The hand lever of a jack's pump pivots on a short swinging link, so that the pump's plunger can move straight up and down. Design the link.

- Lower end: an 8 mm pin through a lug on the jack's base. Within the link's reach the lug is up to 18.1 mm wide and extends 11 mm behind the pin.
- Upper end: an 8 mm rivet through the lever, 64 mm above the lower pin. The lever is 19.1 mm wide there. Its rear edge runs straight up, 9 mm behind the rivet.
- Pull: 7.1 kN between the pins at the pressure limit, before friction, repeated with each pump stroke.
- The link must also stop the lever when its front end has risen 20 to 28° above level.
- Oily hands, knocks, damp air.
- 3,000 a year.

Lug and lever both have to sit inside the link, so it is a U of 3 mm sheet with 20 mm between its legs. Each leg takes half the pull. At a pin hole the eye leaves at least 9.8 x 3 mm of steel, hence 3,550 / 29.4 = 121 MPa, and the pin's bearing is 148 MPa. S355 leaves room for repeated loading.

The holes are 8.2 mm, 64 mm apart, in eyes of 9 mm radius. They are drilled through both legs after bending, so that they line up.

The back joins the legs and lies 13 mm behind the pins, 2 mm clear of the lug. It runs 4 mm past each pin, and this shoulder is the lever's stop: when the front rises about 24°, the lever's rear edge tips back onto it. Both ends are alike, so the link cannot be fitted upside down.

It is laser cut, bent at a radius of 3 mm, tumbled to dull the edges and painted.

The model, in FreeCAD:

```python
"""Link. The origin is midway between the two pins, with Z up and +Y to the rear."""

import FreeCAD as App
import Part
from FreeCAD import Vector

SHEET = 3  # bent at a radius of one thickness
LUG_Z = 24
SOCKET_Z = 110
SOCKET_DROP = 22
PIVOT_HOLE = 8.2
EYE = 9
LINK_GAP, LINK_BACK, LINK_SHOULDER = 20, 13, 4
PIVOT_Z = SOCKET_Z - SOCKET_DROP
LINK_LENGTH, LINK_WIDTH = PIVOT_Z - LUG_Z, LINK_GAP + 2 * SHEET


def rounded_block(width, rise, length, radius):
    """A block from XZ towards +Y, its two upright rear edges rounded."""
    block = Part.makeBox(width, rise, length, Vector(-width / 2, 0, -length / 2))
    rear = [
        e for e in block.Edges
        if e.BoundBox.ZLength > length / 2 and e.BoundBox.YMin > rise / 2
    ]
    return block.makeFillet(radius, rear)


def bent_u(width, rise, sheet, length):
    """A strip bent to a U, its legs' ends on XZ and its back towards +Y."""
    inside = rounded_block(width - 2 * sheet, rise - sheet, length, sheet)
    return rounded_block(width, rise, length, 2 * sheet).cut(inside)


def link_side():
    """The link's side view: an eye at each end, and shoulders that stop the lever."""
    x, z = -LINK_WIDTH, LINK_LENGTH / 2
    front_top, rear_top = Vector(x, -EYE, z), Vector(x, EYE, z)
    front_bottom, rear_bottom = Vector(x, -EYE, -z), Vector(x, EYE, -z)
    outline = Part.Wire([
        Part.Arc(front_top, Vector(x, 0, z + EYE), rear_top).toShape(),
        Part.LineSegment(rear_top, rear_bottom).toShape(),
        Part.Arc(rear_bottom, Vector(x, 0, -z - EYE), front_bottom).toShape(),
        Part.LineSegment(front_bottom, front_top).toShape(),
    ])
    eyes = Part.Face(outline).extrude(Vector(2 * LINK_WIDTH, 0, 0))
    shoulders = Part.makeBox(
        2 * LINK_WIDTH,
        LINK_BACK + SHEET,
        LINK_LENGTH + 2 * LINK_SHOULDER,
        Vector(-LINK_WIDTH, 0, -LINK_LENGTH / 2 - LINK_SHOULDER),
    )
    return eyes.fuse(shoulders).removeSplitter()


pivots = [
    Part.makeCylinder(
        PIVOT_HOLE / 2, 2 * LINK_WIDTH, Vector(-LINK_WIDTH, 0, z), Vector(1, 0, 0)
    )
    for z in (-LINK_LENGTH / 2, LINK_LENGTH / 2)
]

result = (
    bent_u(LINK_WIDTH, EYE + LINK_BACK + SHEET, SHEET, LINK_LENGTH + 2 * EYE)
    .translated(Vector(0, -EYE, 0))
    .common(link_side())
    .cut(pivots)
    .removeSplitter()
)
Part.show(result)
```
